Design the body of a drone's camera box: 120 a year, simple tools allowed. From its middle in mm, x right, y to the tail, z up; top at z 30, bottom at −30.

- Ends: covers at y ±29.5, M2.5 screws at x ±54, z ±25.5.
- Top: the neck it hangs by, M3 at (±22, ±16.5); a docking socket's 7.8 stem at (0, −10).
- Inside: a capture board, 114.4 x 58.8 x 1.6, underside at z 9.8, slid in from an end. A camera plate, 101 x 52, underside at z −26.4.
- Bottom: a lens mount, whose M2.5 screws pass into the camera plate at (±22, ±10). Barrels and windows of 10 look out at (0, 0), (42, 0) and (±42, ±16).
- Left side: three 5 mm blanking plugs at y −20, z 17, 2 and −12.

The box weighs up to 0.5 kg and pulls with 10.9 N at full thrust. It flies in rain.

Everything inside runs straight from end to end: card slots, screw bosses, ribs. That is an extruded section, and its porthole die is a tool we can afford. A year needs only 120 x 59 mm = 7 m of it. Milling the same tube from a block would waste most of the metal.

The section is 118 x 60 mm in 6063, with 1.6 mm walls and 5 mm bevelled corners. Slots in both sides, 2 mm high and 2.3 deep, take the capture board without screws. With floors flush with the walls, they would lie 114.8 mm apart, and an extruder usually holds such a width to about ±0.6 mm, so a board of 114.4 could be 0.2 mm too wide. The floors therefore lie 0.3 mm deeper, 115.4 mm apart, which leaves 1.3 mm of wall behind them. The board then has 0.4 mm to spare at the narrowest; at the widest, pushed to one side, it still sits 0.7 mm deep in the other slot. Solid corners hold the covers' M2.5 threads, 7 mm deep from each end.

Two ribs at x ±22 thicken the top to 4.5 mm, which leaves room for nine turns of M3 thread under the neck; 10.9 N over four of them is nothing. Two more thicken the floor to 3.6 mm. The camera plate rests on them at z −26.4, and the lens mount's screws clamp it through 2.9 mm holes. After sawing, only drilling, tapping and four shallow slots in the top remain.

Screwed on dry, the covers would let rain in at the sawn ends, as their screws stand up to 108 mm apart. Each end therefore gets a 1 mm bead of neutral-cure silicone all round its rim before its cover is screwed down. At the corners the bead passes inside the screws, so that no water gets in through their holes. A cover that has been off needs a new bead.

The part in build123d (millimetres):

```python
"""Box shell."""

from build123d import *

CORNERS = [(-1, -1), (1, -1), (1, 1), (-1, 1)]  # the nose is toward -y
SIDES = (-1, 1)
X, Y, Z = Vector(1, 0, 0), Vector(0, 1, 0), Vector(0, 0, 1)
CLEAR = {2: 2.4, 2.5: 2.9, 3: 3.4, 4: 4.5}  # clearance holes
PITCH = {2: 0.4, 2.5: 0.45, 3: 0.5, 4: 0.7}


def four(x, y):
    return [(sx * x, sy * y) for sx, sy in CORNERS]


def flipped(points, sx=-1, sy=1):
    return [(sx * p[0], sy * p[1], *p[2:]) for p in points]


def both_sides(half):
    """A closed outline from its right half."""
    return half + flipped(half)[::-1]


BOX = (118, 59, 60)
BOX_CORNER = 5
BOX_WALL = 1.6
BOX_TOP = BOX[2] / 2
BOX_SCREWS, RIB_X, TOP_RIB, FLOOR_RIB = four(54, 25.5), 22, 4.5, 3.6
CARD_Z, CARD_RELIEF = 10, 0.3  # the slots' floors lie this far inside the walls, so that the board fits the narrowest extrusion
LINK_HOLE = 8
SERVICE_PORTS, SERVICE_PORT_D, TOP_SLOTS, TOP_SLOT = [(-20, z) for z in (17, 2, -12)], 5, four(48.5, 21), (5, 1.6, 0.5)
CAMERAS = four(42, 16)
LIDAR_AT = (42, 0)
CAMERA_HOLE = 10.2
CAMERA_HOLES = [(0, 0), LIDAR_AT] + CAMERAS
NECK_SCREWS, MOUNT_SCREWS = four(RIB_X, 16.5), four(RIB_X, 10)
LINK_Y = -10
BOTTOM = (Align.CENTER, Align.CENTER, Align.MIN)


def outline(points, plane=Plane.XY):
    """A sketch from corners (u, v) or (u, v, radius)."""
    if sum(a[0] * b[1] - b[0] * a[1] for a, b in zip(points, points[1:] + points[:1])) < 0:
        points = points[::-1]
    with BuildSketch(plane) as sketch:
        Polygon(*[p[:2] for p in points], align=None)
        for p in points:
            if len(p) > 2:
                fillet(sketch.vertices().sort_by_distance((p[0], p[1], 0))[0], p[2])
    return sketch.sketch


def rods(places, way, d, length, mode=Mode.ADD):
    with Locations(*[Location(Plane(Vector(p), z_dir=way)) for p in places]):
        Cylinder(d / 2, length, align=BOTTOM, mode=mode)


def holes(places, way, d, depth):
    rods(places, way, d, depth, Mode.SUBTRACT)


def blind_taps(places, way, d, depth):
    """Threads of that depth, in a tap hole that runs three pitches further."""
    holes(places, way, d, depth)
    holes(places, way, d - PITCH[d], depth + 3 * PITCH[d])


def at_z(points, z):
    return [(x, y, z) for x, y in points]


def at_y(points, y):
    return [(x, y, z) for x, z in points]


def at_x(points, x):
    return [(x, y, z) for y, z in points]


def across_y(y):
    """The x-z plane at y; what is extruded from it runs toward -y."""
    return Plane.XZ.offset(-y)


def box_outline():
    w, h, c = BOX[0] / 2, BOX_TOP, BOX_CORNER
    return both_sides([(w - c, -h), (w, c - h), (w, h - c), (w - c, h)])


def box_room():
    """The extrusion's hollow: screw ribs above and below, screw bosses in the corners, a card slot in each side"""
    w, h, (sx, sz) = BOX[0] / 2 - BOX_WALL, BOX_TOP - BOX_WALL, BOX_SCREWS[2]

    def quarter(rib):
        return [(RIB_X - 3, h), (RIB_X - 3, BOX_TOP - rib), (RIB_X + 3, BOX_TOP - rib), (RIB_X + 3, h), (sx - 3, h), (sx - 3, sz - 1.2), (sx - 1.2, sz - 3), (w, sz - 3)]

    floor = w + CARD_RELIEF
    slot = [(x, CARD_Z + z) for x, z in ((w, -1.7), (w - 2, -1.7), (w - 2, -0.2), (floor, -0.2), (floor, 1.8), (w - 2, 1.8), (w - 2, 3.3), (w, 3.3))]
    return both_sides(flipped(quarter(FLOOR_RIB), 1, -1) + slot + quarter(TOP_RIB)[::-1])


half = BOX[1] / 2
with BuildPart() as part:
    extrude(outline(box_outline(), across_y(half)), BOX[1])
    extrude(outline(box_room(), across_y(half)), BOX[1], mode=Mode.SUBTRACT)
    for s in SIDES:
        blind_taps(at_y(BOX_SCREWS, s * half), -s * Y, 2.5, 7)  # each cover is bedded on a bead of silicone, which passes inside its screws
    holes(at_z(NECK_SCREWS, BOX_TOP), -Z, 3, TOP_RIB)
    holes([(0, LINK_Y, BOX_TOP)], -Z, LINK_HOLE, BOX_WALL)
    holes(at_z(MOUNT_SCREWS, -BOX_TOP), Z, CLEAR[2.5], FLOOR_RIB)
    holes(at_z(CAMERA_HOLES, -BOX_TOP), Z, CAMERA_HOLE, BOX_WALL)
    holes(at_x(SERVICE_PORTS, -BOX[0] / 2), X, SERVICE_PORT_D, BOX_WALL)
    with BuildSketch(Plane.XY.offset(BOX_TOP)):
        with Locations(*TOP_SLOTS):
            SlotOverall(*TOP_SLOT[:2])
    extrude(amount=-TOP_SLOT[2], mode=Mode.SUBTRACT)

result = part.part
```
